- Closes a ring-shaped nylon trough over a brittle magnetic core, before wire is wound round both.
- Datum: the trough's axis and its rim plane.
- The trough's rims lie at radii 36.5 to 37.5 mm and 45.0 to 46.0 mm.
- The core spans radii 38.25 to 44.25 mm, and its top is 0.8 mm below the rim plane. The lid must not touch it.
- Sixty turns of three 0.8 mm strands cross the lid under winding tension and bend down over both its edges.
- The lid must stay centred while its joint sets.
- Temperature −45 to +45 °C; quantity 30,000 a year.

The lid is a flat ring of flame-retardant PA6, the trough's own material, so both move alike with heat and moisture. It is injection moulded.

It covers both rims and ends flush with them, so the wire meets no step. The plate is 1.4 mm thick, which leaves room for a 1.2 mm radius on both upper edges, where the strands bend.

Two rings underneath, 1 mm wide and 0.5 mm deep, drop inside the trough's walls with 0.15 mm of play. They centre the lid while a bead of silicone on the rims cures. They end 0.3 mm above the core, so the winding's pull goes into the trough's walls and not into the ribbon.

The model, in build123d:

```python
"""Core lid."""

from math import radians, tan
from build123d import *

DRAFT = 0.6
CORE_ID, CORE_OD, CORE_H = 76.5, 88.5, 30
BOX_WALL, BOX_R, LID_T, SPIGOT_H, LID_PLAY = 1, 1.2, 1.4, 0.5, 0.3  # the wire bends round three times its diameter
BOX_PLAY = 0.4  # the nylon doesn't press on the ribbon when it swells or is cold
TROUGH_H = BOX_WALL + CORE_H + LID_PLAY + SPIGOT_H
FLARE = TROUGH_H * tan(radians(DRAFT))
BOX_RI = CORE_ID / 2 - BOX_PLAY - BOX_WALL - FLARE
BOX_RO = CORE_OD / 2 + BOX_PLAY + BOX_WALL + FLARE
ON_BASE, HANGING = (Align.CENTER, Align.MIN), (Align.CENTER, Align.MAX)

with BuildPart() as lid:
    with BuildSketch(Plane.XZ) as section:
        with Locations(((BOX_RI + BOX_RO) / 2, 0)):
            Rectangle(BOX_RO - BOX_RI, LID_T, align=ON_BASE)
            fillet(section.vertices().group_by(Axis.Y)[-1], BOX_R)
            with GridLocations(BOX_RO - BOX_RI - 3 * BOX_WALL - LID_PLAY, 0, 2, 1):
                Rectangle(BOX_WALL, SPIGOT_H, align=HANGING)
    revolve(axis=Axis.Z)

result = lid.part
```
